A child holds this button in with a thumb to speak through a toy's handset. Datum: the button's axis and the land inside the wall; x into the handset, y along it, z up.

- **Opening:** 22.6 mm long, from z -5.6 to 5.6. The lower shell closes it from below at assembly. A frame round it ends at x -3.7.
- **Guides:** walls at y ±11.2; two ribs below, with tops at z -5.6.
- **Stops:** above the opening, the land at x 0 and a wall at x 2.7. Both start within z 5.5 to 5.9 and go up. Behind the cap's ends the guides turn in to y ±9.3, from z -2.9 up; these returns stop the cap itself at x 2.6 to 2.7.
- **Switch:** its lever is hinged at x 5, y 5.8 and stands 14 degrees toward the button, at z -4.6 to -0.6. It is rated at 0.8 N and returns the button. It comes up from below with the lower shell, after the button is in place.
- **Travel:** about 1.5 mm. Thumb force up to 30 N, which must not reach the switch.
- 100,000 a year, indoors.

The land sits only above the opening, so the flange does too: 17 mm long, 1.2 thick, standing 2 mm above the cap. Between land and wall it moves 1.5 mm. The cap's ends meet the guides' returns just before the flange meets its wall, so the returns take most of a 30 N thumb. Even alone, the flange would bend with only 30 x 1.2 / 4.1 = 9 MPa, low for ABS. A thumb on the cap's lower edge, below the returns, still tilts the cap slightly, so the switch's load needs a test.

The cap is 22 x 11 mm and reaches x -8.5, so it stands 4.8 mm out of its frame and still 3.3 mm when pressed. It is injection moulded and hollow, with 1.4 mm walls and a 1.6 mm face, against sink marks.

A stem 0.8 mm thick at its tip stands in the hollow and touches the free lever at x 3.2. Its draft makes it 1.0 mm at the root, under two thirds of the face; a stem of 1.6 mm would be 1.8 mm there, thicker than the face, and a sink mark would show. Its tip lies at y -0.8 to 0, as a centred one would miss the free lever by 0.1 mm. It pushes close to the button's axis, so the lever hardly tilts the cap. Its lower edge is a ramp: as the lower shell comes on, the lever slides along it and is pressed aside instead of being caught and bent. The button must be held out against its land meanwhile: the lever's tip stands at x 1.8 and the cap's rim at x 1.2, so if the button is pushed in by more than 0.5 mm, the cap's lower wall catches the lever.

The part in build123d (millimetres):

```python
"""Talk button. x points into the handset, from the seat of its flange. The stem pushes close to the button's axis, and its ramp slides down past the lever."""

from math import cos, radians, tan
from build123d import *

THIN = 1.8  # the handset's wall
FINE_DRAFT = 0.6  # degrees, on cap, hollow and stem
HANDSET_W = 59.6
KEY_FLANGE = 1.2
TALK_Y = 82
TALK_SIZE = (22, 11)
TALK_OUT = 36
LEVER = (12.8, 4, 0.3)
LEVER_FREE = 14
TALK_STEM_T = 0.8  # at the tip; the draft makes it 1.0 at the root, thin enough to leave no sink mark on the face
TALK_HINGE = (-22.5, 87.8)


def outline(points):
    with BuildSketch() as sketch:
        with BuildLine():
            for a, b in zip(points, [*points[1:], points[0]]):
                if len(b) == 4:
                    ThreePointArc(a[:2], b[2:], b[:2])
                else:
                    Line(a[:2], b[:2])
        make_face()
        for u, v, radius in (p for p in points if len(p) == 3):
            fillet(sketch.vertices().sort_by_distance((u, v, 0))[0], radius)
    return sketch.sketch


def shapes(*items, pair=False):
    """Discs (u, v, d), rectangles (u, v, w, h[, r]) and outlines; pair adds their mirror images."""
    with BuildSketch() as sketch:
        for item in items:
            if isinstance(item, list):
                add(outline(item))
                continue
            with Locations(item[:2]):
                if len(item) == 3:
                    Circle(item[2] / 2)
                elif len(item) == 4:
                    Rectangle(*item[2:])
                else:
                    RectangleRounded(*item[2:])
        if pair:
            mirror(about=Plane.YZ)
    return sketch.sketch


def prism(profile, plane, start, end, taper=0, edge=0):
    """An extrusion that narrows toward its end, whose rim is rounded by edge."""
    if (taper or edge) and len(profile.faces()) > 1:
        return Compound([prism(face, plane, start, end, taper, edge) for face in profile.faces()])
    with BuildPart() as part:
        extrude(profile, abs(end - start), dir=(0, 0, 1))
        if taper:
            draft(part.faces().filter_by(Axis.Z, reverse=True), Plane.XY, taper)
        if edge:
            fillet(part.edges().group_by(Axis.Z)[-1], edge)
        if end < start:
            mirror(about=Plane.XY, mode=Mode.REPLACE)
    return part.part.moved(plane.offset(start).location)


def along_x(profile, x0, x1, taper=0, edge=0):
    return prism(profile, Plane.YZ, x0, x1, taper, edge)


def along_y(profile, y0, y1, taper=0, edge=0):
    return prism(profile, Plane.XZ, -y0, -y1, taper, edge)


def common(first, *others):
    with BuildPart() as part:
        add(first)
        for other in others:
            add(other, mode=Mode.INTERSECT)
    return part.part


TALK_SEAT = HANDSET_W / 2 - THIN - 0.5


def lever_face(along):
    """How far the face of a free lever stands off its hinge, so far along the switch."""
    return along * tan(radians(LEVER_FREE)) + LEVER[2] / 2 / cos(radians(LEVER_FREE))


(long, high), out = TALK_SIZE, TALK_SEAT - TALK_OUT
reach = TALK_SEAT + TALK_HINGE[0] - lever_face(TALK_HINGE[1] - TALK_Y + TALK_STEM_T)  # the stem's far edge meets the lever
stem = outline([(out + 1, -4.3), (KEY_FLANGE - 0.3, -4.3), (reach, -1.8), (reach, 0.6), (KEY_FLANGE - 0.3, 4.3), (out + 1, 4.3)])
with BuildPart() as button:
    add([along_x(shapes((0, 0, long, high, 2)), KEY_FLANGE, out, FINE_DRAFT, 1.2), along_x(shapes((0, high / 2, long - 5, 4)), 0, KEY_FLANGE)])
    add(along_x(shapes((0, 0, long - 2.8, high - 2.8, 0.8)), 2, out + 1.6, FINE_DRAFT), mode=Mode.SUBTRACT)
    add(common(along_y(stem, -2, 2), along_x(shapes((-TALK_STEM_T / 2, 0, TALK_STEM_T, high)), reach, out, -FINE_DRAFT)))

result = button.part
```
